Holds two mirror scanners over a lens. 150 a year.

Datum: lens axis; the lens ring's top is z 21.

- Ring below: diameter 63, spigot 43.94 x 2; M3 on a 55 circle.
- Beam: up to 5 wide, enters from the front at x 13, z 33.
- Scanner barrels: 15 x 20. One upright at x 13, y 0, shoulder z 62; one along y at x 0, z 33, shoulder y 32. Mirrors 9 wide, 8 and 16 long, meet the beam at y 0, turning 11 degrees each way.
- Clamp under each shoulder: 8 thick, reaching 18 toward -x from the barrel's axis; two M3, 13 from the axis, 12 apart.
- Beam bender at y -32: M4 at x 2, 24, z 39.
- Focus post at x -32: 4 mm dowels at z 29, 54; M4 at y ±13, z 41.5.
- Focus screw from above: M4, x -18, 3 spare travel.
- Keep dust out.

The mirrors' positions depend on two crossing bores, a lens register and the guide dowels, so one milled block of 6061 carries them all.

It is 64 mm wide and 41 mm high. Its rear face stops at y 24 and its top is stepped down to z 54, which leaves each clamp its 8 mm under the scanner's shoulder. Each 15 mm bore still holds 12 mm of barrel. The step ends at x -6: to the left of it the full height stays, for the upper dowel and the focus screw.

The mirrors turn in a cavity of 31 x 24 mm, cut from below with 5.5 mm corners. It opens only toward the lens ring, and the beam enters through an 8 mm hole behind the bender. With scanners, ring and lens fitted, that hole is the only opening left, and the bender covers it. The ring's register is 44 mm in diameter and 2.3 mm deep, so the ring seats on its rim.

The part in OpenSCAD (millimetres):

```openscad
// Scan block. Its reamed bores locate both scanners; a split clamp at the mouth of each holds it.

$fn = 96;
eps = 0.01;

PLATE = 7.94;
GAP = 0.3;  // above the ring's spigot
PITCH = [[1.6, 0.35], [2, 0.4], [3, 0.5], [4, 0.7], [5, 0.8]];
DOWEL_PRESS = 0.02;
CASSETTE_L = 41;
CASSETTE_H = 6;
LABEL = 5;
DECK_Z = 353;
FEED_Z = 215;
SLOPE = 35;
STOP_X = 100;
LABEL_Z = FEED_Z - (STOP_X - CASSETTE_L + LABEL / 2) * sin(SLOPE) + (CASSETTE_H - LABEL / 2) * cos(SLOPE);
LENS_NOSE = 8;
LENS_SEAT = 16;
LENS_THREAD_L = 5;
// from the lens's front to the label; the head is set up or down by half the travel
WORKING_DISTANCE = 96;
FOCUS_TRAVEL = 6;
HEAD_Z = round(LABEL_Z + WORKING_DISTANCE + LENS_NOSE);
BEAM_Z = 33;
MIRROR_GAP = 13;
RING_TOP = LENS_SEAT + LENS_THREAD_L;
RING_SPIGOT = 44;
RING_SPIGOT_H = 2;
RING_CIRCLE = 55;
SCAN_BLOCK = 64;
SCAN_TOP = 62;
SCAN_R = 4;
CAVITY_X = [-9, 22];
CAVITY_W = 24;
BEAM_HOLE = 8;
GALVO_D = 15;
GALVO_NOSE = 20;
GRIP_T = 8;
GRIP_FOOT = 18;
GRIP_HOLES = [13, 12];
GRIP_SEAT = 3.3;
SCAN_REAR = SCAN_BLOCK / 2 - GRIP_T;
SCAN_STEP_X = MIRROR_GAP - GRIP_FOOT - 1;
FOCUS_T = 12;
FOCUS_TOP = DECK_Z - HEAD_Z;
FOCUS_X = -SCAN_BLOCK / 2 - FOCUS_T;
FOCUS_MID_Z = (RING_TOP + SCAN_TOP) / 2;
FOCUS_GUIDE_PITCH = 25;
BENDER = 30;
BENDER_HOLES = [[-11, 6], [11, 6]];

function both(size, about = 0) = [about - size / 2, about + size / 2];

// Corners of a hole pattern.
function square_holes(pitch) = [for (a = [-1, 1], b = [-1, 1]) [a * pitch / 2, b * pitch / 2]];

// Each point is the middle of the face that bears on the work.
RING_SCREWS = [for (p = square_holes(RING_CIRCLE / sqrt(2))) [p[0], p[1], LENS_SEAT]];
FOCUS_GUIDES = [for (z = both(FOCUS_GUIDE_PITCH, FOCUS_MID_Z)) [-SCAN_BLOCK / 2 - 6, 0, z]];
FOCUS_CLAMP_SCREWS = [for (y = [-13, 13]) [FOCUS_X, y, FOCUS_MID_Z]];
FOCUS_SCREW = [[-18, 0, FOCUS_TOP + PLATE]];  // the head hangs on it while the clamp screws are slack
LOWER_BENDER_SCREWS = [for (p = BENDER_HOLES) [p[0], p[1], BENDER]];
GRIP_MOUNT = [for (y = both(GRIP_HOLES[1])) [-GRIP_HOLES[0], y, -GRIP_SEAT]];

// Rotations that turn +z to the way out through a screw's head
UP = [0, 0, 0];
DOWN = [180, 0, 0];
LEFT = [0, -90, 0];

module galvo_x() translate([MIRROR_GAP, 0, SCAN_TOP]) children();

module galvo_y() translate([0, SCAN_BLOCK / 2, BEAM_Z]) rotate([-90, 0, 0]) children();

module lower_bender() translate([MIRROR_GAP, -SCAN_BLOCK / 2, BEAM_Z]) rotate([90, 0, 0]) children();

// A rounded rectangle from u[0] to u[1] and from v[0] to v[1].
module span(u, v, radius) {
    translate([u[0] + radius, v[0] + radius])
        offset(r = radius)
            square([u[1] - u[0] - 2 * radius, v[1] - v[0] - 2 * radius]);
}

module block(x, y, z) {
    translate([x[0], y[0], z[0]])
        cube([x[1] - x[0], y[1] - y[0], z[1] - z[0]]);
}

// A hole on each axis of a row, between two depths under its heads.
module drill(points, way, d, start, end) {
    for (p = points)
        translate(p) rotate(way) translate([0, 0, -end])
            cylinder(d = d, h = end - start);
}

// Blind threads: the tap goes run_out pitches past the screw and its spare travel, the drill as many further.
module tapped(points, d, length, way = UP, spare = 0, run_out = 2) {
    pitch = lookup(d, PITCH);
    drill(points, way, d, -1, length + spare + run_out * pitch);
    drill(points, way, d - pitch, 0, length + spare + 2 * run_out * pitch);
}

module dowelled(points, d, length, way = UP) {
    drill(points, way, d - DOWEL_PRESS, -2, length + 2);
}

difference() {
    translate([0, 0, RING_TOP])
        linear_extrude(SCAN_TOP - RING_TOP)
            span(both(SCAN_BLOCK), [-SCAN_BLOCK / 2, SCAN_REAR], SCAN_R);

    // seat of the upright scanner's clamp
    block([SCAN_STEP_X, SCAN_BLOCK], both(SCAN_BLOCK + 2 * eps), [SCAN_TOP - GRIP_T, SCAN_TOP + eps]);

    translate([0, 0, RING_TOP - eps])
        cylinder(d = RING_SPIGOT, h = RING_SPIGOT_H + GAP + eps);

    // room for the mirrors
    translate([0, 0, RING_TOP - eps])
        linear_extrude(SCAN_TOP - GALVO_NOSE - RING_TOP + eps)
            span(CAVITY_X, both(CAVITY_W), 5.5);

    galvo_x() drill([[0, 0, 0]], UP, GALVO_D, 0, GALVO_NOSE + 5);
    galvo_y() drill([[0, 0, 0]], UP, GALVO_D, 0, GALVO_NOSE + 5);

    translate([MIRROR_GAP, 0, BEAM_Z]) rotate([90, 0, 0])
        cylinder(d = BEAM_HOLE, h = SCAN_BLOCK / 2 + eps);

    tapped(RING_SCREWS, 3, 10, DOWN);
    tapped(FOCUS_CLAMP_SCREWS, 4, 20, LEFT);
    lower_bender() tapped(LOWER_BENDER_SCREWS, 4, 40);
    galvo_x() tapped(GRIP_MOUNT, 3, 10);
    galvo_y() tapped(GRIP_MOUNT, 3, 10);
    tapped(FOCUS_SCREW, 4, 20, spare = FOCUS_TRAVEL / 2);
    dowelled(FOCUS_GUIDES, 4, 12, LEFT);
}
```
